- Carries a robot's drive wheel on the shaft of its gearmotor.
- Datum: the end of the motor's boss; distances outward along the shaft.
- Shaft: 6 mm, standing out 15 mm, with a flat (5.5 mm across) on its last 12 mm.
- Wheel centre: two threaded rings, 3/4-16 UNF, together filling 12.7 to 32.7 mm. The inner one must seat on a shoulder at 12.7; its face is dished inside 28 mm diameter.
- The rings are tightened against each other, so the hub needs a hold for a spanner.
- Loads: 0.27 N m either way, 17 N standing, 50 N in a knock.
- The wheel must come off with hand tools. Two a year.

The spanner hold and the shoulder can be one feature, a hexagon head, so I start from hexagon bar, 28.6 mm across flats. Its corners reach past the 28 mm dish and seat the inner ring. Free-cutting steel turns and threads cleanly, and takes a small cross thread better than aluminium.

The head is 12 mm long and starts 0.7 mm clear of the boss. An M4 set screw crosses it 5.5 mm from its face, over the shaft's flat; the edge of its flat tip, 2.5 mm across, bears about 1.25 mm off the shaft's middle, so 0.27 N m puts 216 N on it, little for an M4. The bore is reamed to 6 mm for 16 mm, deeper than the 14.3 mm of shaft that enters.

A 3.5 mm relief behind the head lets the threading tool run out. The hub is 31.5 mm long and ends 0.5 mm inside the wheel's outer face.

CAD program (CadQuery, mm):

```python
"""Wheel hub. A hexagon bolt bored for the motor shaft; the head's face is z = 0."""

import math
import cadquery as cq

SHAFT_D = 6
HUB_AF = 28.6
HUB_HEAD = 12
HUB_THREAD = 19.05
HUB_FACE_D = 27  # inside the head's bevel
HUB_RELIEF_D, HUB_RELIEF_W, HUB_TIP = 16.8, 3.5, 1.2
HUB_BORE_L, HUB_PILOT, HUB_PILOT_L, HUB_LEAD_IN = 16, 5.8, 17, 0.5
SET_SCREW_AT = 5.5
RIM_W = 20
HUB_L = HUB_HEAD + RIM_W - 0.5

HUB_CORNER = HUB_AF / 2 + 2.5  # a radius just outside the hexagon's corners
HUB_BEVEL = (HUB_CORNER - HUB_FACE_D / 2) * math.tan(math.radians(30))

relief_end = HUB_HEAD + HUB_RELIEF_W
point = HUB_PILOT / 2 / math.tan(math.radians(59))

hexagon = (
    cq.Workplane(cq.Plane(origin=(0, 0, 0), xDir=(0, 1, 0), normal=(0, 0, 1)))
    .polygon(6, HUB_AF / math.cos(math.radians(30)))
    .extrude(HUB_L)
)
turned = (
    cq.Workplane("XZ")
    .polyline([
        (0, 0), (HUB_FACE_D / 2, 0), (HUB_CORNER, HUB_BEVEL), (HUB_CORNER, HUB_HEAD),
        (HUB_RELIEF_D / 2, HUB_HEAD), (HUB_RELIEF_D / 2, relief_end), (HUB_THREAD / 2, relief_end),
        (HUB_THREAD / 2, HUB_L - HUB_TIP), (HUB_THREAD / 2 - HUB_TIP, HUB_L), (0, HUB_L),
    ])
    .close()
    .revolve(360, (0, 0, 0), (0, 1, 0))
)
bore = (  # reamed 6 H7
    cq.Workplane("XZ")
    .polyline([
        (0, 0), (SHAFT_D / 2 + HUB_LEAD_IN, 0), (SHAFT_D / 2, HUB_LEAD_IN),
        (SHAFT_D / 2, HUB_BORE_L), (HUB_PILOT / 2, HUB_BORE_L),
        (HUB_PILOT / 2, HUB_PILOT_L), (0, HUB_PILOT_L + point),
    ])
    .close()
    .revolve(360, (0, 0, 0), (0, 1, 0))
)
set_screw = cq.Workplane("YZ", origin=(0, 0, SET_SCREW_AT)).circle(4 / 2).extrude(-HUB_AF)  # M4

hub = hexagon.intersect(turned).cut(bore).cut(set_screw)

result = hub
```
